The moving table of a guided air cylinder carries 12 kg and takes a 408 N push. Heights are from the bore axis.
- Rails: tips 19.5 mm each side of centre. The upper flanks rise inward at 15° from 14.5 mm; the lower ones fall inward at 30° from 12.4 mm. Under the rails the barrel's neck is 14.2 mm each side of centre; between them its top is flat, at 16 mm. Acetal strips, 1.5 mm thick, wrap both rails.
- Guide play and wear are taken out by a steel bar, 5.4 mm wide with its top at 19.5 mm, pressed down on one strip by four M3 set screws. Rails and strips scatter by about 0.5 mm.
- The drive coupler, 14.4 mm wide and up to 28 mm high, turns on a 6 mm cross pin, 38 mm long, at 23 mm.
- Tools: four M5 screws on 40 x 24 mm.
- End covers: two M3 screws each, 16 mm either side of centre, at 26 mm.

Room: 55 mm wide, 106 mm long, from 5.1 to 40 mm high. 3,000 a year.

Everything that guides runs lengthwise, so an extrusion in 6063-T6 gives the strip beds, tunnel and bar pocket at once. Sawing, drilling, tapping and anodising finish it.

It is 74 mm long and 50 mm wide. On strips of nearly that length, 118 N gives about 0.25 MPa. The load face is at 33.5 mm, which leaves 5 mm of roof over a tunnel 15 mm wide, whose top is at 28.5 mm.

The legs reach round the rails down to 5.5 mm. The strip beds run open to the lips, so the adjusted strip can move in as it wears. Its bed is also 0.4 mm deeper than the other one, so that it can back off from a wide rail. Those legs are still 3.1 and 3.5 mm thick outside the strips.

The set screws enter from the load face, 16 mm apart. The pin's hole is blind, drilled from one side, and an M3 screw from above locks the pin. The M5 threads are 9 mm deep.

The model, in CadQuery:

```python
"""Slider."""

from math import cos, radians, tan
import cadquery as cq

CORE = {2: 1.6, 2.5: 2.05, 3: 2.5, 4: 3.3, 5: 4.2}  # tap drills
EDGE_R = 0.4
RAIL_Y, RAIL_Z, LOWER_FLANK = 19.5, (12.4, 14.5), 30
UPPER_FLANK = 15
SLIDER_L, SLIDER_W, SLIDER_BOTTOM, LOAD_Z, SLIDER_R, SLIDER_TOP_R = 74, 50, 5.5, 33.5, 2, 0.6
TUNNEL_W = 15
TUNNEL_TOP = 28.5
LIP_Y = 14.7
GUIDE_T = 1.5
GUIDE_PLAY = 0.05
GUIDE_TIP_GAP = 0.5
GUIDE_RETREAT = 0.4  # room behind the adjusted strip
WEDGE_W, WEDGE_TOP, WEDGE_ROOM, WEDGE_GAP = 5.4, 19.5, 0.6, 0.2
ADJUST_M = 3
ADJUST_PITCH = 16
LOAD_M, LOAD_PITCH, LOAD_THREAD, LOAD_DRILL = 5, (40, 24), 9, 12
PIN_D = 6
PIN_Z = 23
PIN_HOLE_L = 38.5
LOCK_M = 3
LOCK_Y = 11
COVER_SCREW_Y = 16
COVER_SCREW_Z = 26
COVER_M = 3
COVER_THREAD = 7
COVER_DRILL = 9
GUIDE_BACK = RAIL_Y + GUIDE_TIP_GAP + GUIDE_T
WEDGE_Y = -(GUIDE_BACK - WEDGE_GAP - WEDGE_W / 2)
ADJUST_X = [(k - 1.5) * ADJUST_PITCH for k in range(4)]


def drill(d, depth):
    """A drilled hole with its 118 degree point, down from the origin."""
    return (
        cq.Workplane("XZ")
        .polyline([(0, 0), (d / 2, 0), (d / 2, -depth), (0, -depth - d / 2 / tan(radians(59)))])
        .close()
        .revolve(360, (0, 0), (0, 1))
    )


def countersink(d):
    return cq.Workplane("XZ").polyline([(0, 0), (d / 2, 0), (0, -d / 2)]).close().revolve(360, (0, 0), (0, 1))


def tap(m, thread, depth):
    """A coarse tapped hole with a chamfered mouth, down from the origin."""
    return (
        drill(CORE[m], depth)
        .union(cq.Workplane("XY").circle(m / 2).extrude(-thread))
        .union(countersink(m + 0.4))
    )


def prism(points):
    """A closed outline in y and z, run over the length of the slider."""
    return cq.Workplane("YZ").polyline(points).close().extrude(SLIDER_L / 2, both=True)


def both_sides(half):
    return half + [(-y, z) for y, z in reversed(half)]


def upper_flank(y, gap=0):
    """The point at y that lies gap off the rail's upper flank."""
    return y, RAIL_Z[1] + (RAIL_Y - y) * tan(radians(UPPER_FLANK)) + gap / cos(radians(UPPER_FLANK))


def lower_flank(y, gap=0):
    return y, RAIL_Z[0] - (RAIL_Y - y) * tan(radians(LOWER_FLANK)) - gap / cos(radians(LOWER_FLANK))


def slider_body():
    """The strips' beds run on to the lips, so that the adjusted strip is free to move in as it wears.
    Its bed is the deeper one, so that it can also back off from a wide rail."""
    bed = GUIDE_PLAY + GUIDE_T
    roof = upper_flank(LIP_Y, bed)[1]
    body = (
        cq.Workplane("XY", origin=(0, 0, SLIDER_BOTTOM))
        .box(SLIDER_L, SLIDER_W, LOAD_Z - SLIDER_BOTTOM, centered=(True, True, False))
        .edges("|X and <Z").fillet(SLIDER_R)
        .edges("|X and >Z").fillet(SLIDER_TOP_R)
    )
    body = body.cut(prism(both_sides([
        (LIP_Y, SLIDER_BOTTOM), lower_flank(LIP_Y, bed), lower_flank(GUIDE_BACK, bed), upper_flank(GUIDE_BACK, bed),
        (LIP_Y, roof), (TUNNEL_W / 2, roof), (TUNNEL_W / 2, TUNNEL_TOP),
    ])))
    body = body.cut(
        cq.Workplane("XY", origin=(0, WEDGE_Y, RAIL_Z[1]))
        .box(SLIDER_L, WEDGE_W + 2 * WEDGE_GAP, WEDGE_TOP - RAIL_Z[1] + WEDGE_ROOM, centered=(True, True, False))
    )
    back, top = GUIDE_BACK + GUIDE_RETREAT, upper_flank(GUIDE_BACK, bed)[1] + GUIDE_RETREAT
    relief = [lower_flank(GUIDE_BACK, bed), lower_flank(back, bed), (back, top), (GUIDE_BACK, top + 2 * GUIDE_RETREAT)]
    body = body.cut(prism([(-y, z) for y, z in relief]))
    body = body.edges("|X").filter(lambda e: abs(e.Center().y + back) < 0.01).fillet(EDGE_R)
    return (
        body.edges("|X")
        .filter(lambda e: abs(e.Center().y) < LIP_Y + 0.1 and e.Center().z < TUNNEL_TOP + 0.1)
        .fillet(EDGE_R)
    )


slider = slider_body()

pin_hole = (
    drill(PIN_D - 0.2, PIN_HOLE_L + 0.5)
    .union(cq.Workplane("XY").circle(PIN_D / 2).extrude(-PIN_HOLE_L))
    .union(countersink(PIN_D + 0.5))
)
slider = slider.cut(pin_hole.rotate((0, 0, 0), (1, 0, 0), -90).translate((0, SLIDER_W / 2, PIN_Z)))

load_hole = tap(LOAD_M, LOAD_THREAD, LOAD_DRILL)
for i in (1, -1):
    for j in (1, -1):
        slider = slider.cut(load_hole.translate((i * LOAD_PITCH[0] / 2, j * LOAD_PITCH[1] / 2, LOAD_Z)))

adjust_hole = tap(ADJUST_M, LOAD_Z - WEDGE_TOP, LOAD_Z - WEDGE_TOP)
for x in ADJUST_X:
    slider = slider.cut(adjust_hole.translate((x, WEDGE_Y, LOAD_Z)))

slider = slider.cut(tap(LOCK_M, LOAD_Z - PIN_Z, LOAD_Z - PIN_Z).translate((0, LOCK_Y, LOAD_Z)))

cover_hole = tap(COVER_M, COVER_THREAD, COVER_DRILL)
for e in (1, -1):
    end_hole = cover_hole.rotate((0, 0, 0), (0, 1, 0), e * 90)
    for s in (1, -1):
        slider = slider.cut(end_hole.translate((e * SLIDER_L / 2, s * COVER_SCREW_Y, COVER_SCREW_Z)))

result = slider
```
